- Keeps rain out of a lifter's head, and comes off whenever the vacuum filters behind it need cleaning.
- Measure from the centreline and from the head's underside.
- Behind: a flat frame 300 mm wide with an opening x = ±80, height 15 to 292, and self-adhesive sponge round it, 1.5 mm thick and squeezed to 1 mm.
- M4 threads in the frame: (0, 9), (±143, 68), (±143, 298).
- Above: an instrument panel whose lower edge is at 305.5.
- Two hose outlet blocks stand out of the frame, each 48 mm wide, centred at x = ±111, height 13 to 59. They stay in place when the cover comes off, as do the hose couplings under them, which reach in to x = ±85.5 below height 5.
- Below: the front lip of a bottom cover, whose upper edge is at height 1.
- It carries the rating plate, riveted at x = −116 and −28, heights 76 and 137.
- No load beyond handling. 120 a year.

The cover must lift straight off past the two outlet blocks, so its lower corners are cut away outside x = ±84 and below height 62. That clears the blocks by 3 mm at the side and 3 mm above, and their couplings by 1.5 mm, and leaves a tongue 168 mm wide that covers the opening by 4 mm a side. Cut at x = ±81, the tongue would clear the blocks by 6 mm, but cover the opening by only 1 mm a side. That is too little to keep rain out: the sponge ends at the same edge, so it would be narrower there than it is thick, and the screws' play can shift the cover by 0.4 mm. The sponge's designer is asked to take the sponge out to x = ±84 as well, 168 mm across, so that it fills the 4 mm.

It is flat 2 mm stainless 304, laser-cut and left unpainted, since it is taken off and put back often. The top edge, at 304.5, leaves a 1 mm seam under the instrument panel.

Five 4.8 mm holes take the M4 screws, with play for the welded frame. Four 4 mm holes take the rating plate's rivets. The outer two lie over the frame, where only the squeezed sponge is behind them, so those rivets must finish almost flush at the back.

The model, in OpenSCAD:

```openscad
// Front cover.

$fn = 96;

SIDES = [-1, 1];
HEAD_W = 300;
COVER_T = 2;
PANEL_BOTTOM = 2;
PANEL_SEAM = 305;
SEAM_GAP = 1;
SCREW_X = 143;
SCREW_HOLE = 4.8;
COVER_SCREWS = [[0, 9], [-SCREW_X, 68], [SCREW_X, 68], [-SCREW_X, 298], [SCREW_X, 298]];
PLATE_HOLES = [for (x = [-116, -28], h = [76, 137]) [x, h]];  // for the rivets of a rating plate
NOTCH_X = 84;  // covers the opening by 4 a side, and passes the hose couplings by 1.5
NOTCH_H = 62;

module rounded_rectangle(width, height, r) {
    offset(r = r)
        square([width - 2 * r, height - 2 * r], center = true);
}

module panel_outline(low, high, screws) {
    difference() {
        translate([0, (low + high) / 2])
            rounded_rectangle(HEAD_W, high - low, 1.5);
        for (p = screws)
            translate(p)
                circle(d = SCREW_HOLE);
    }
}

module block_notches() {
    for (s = SIDES)
        translate([s * (NOTCH_X + HEAD_W / 2), 0])
            rounded_rectangle(HEAD_W, 2 * NOTCH_H, 2);
}

module cover() {
    linear_extrude(height = COVER_T)
        difference() {
            panel_outline(PANEL_BOTTOM, PANEL_SEAM - SEAM_GAP / 2, COVER_SCREWS);
            block_notches();
            for (p = PLATE_HOLES)
                translate(p)
                    circle(r = 2);
        }
}

cover();
```
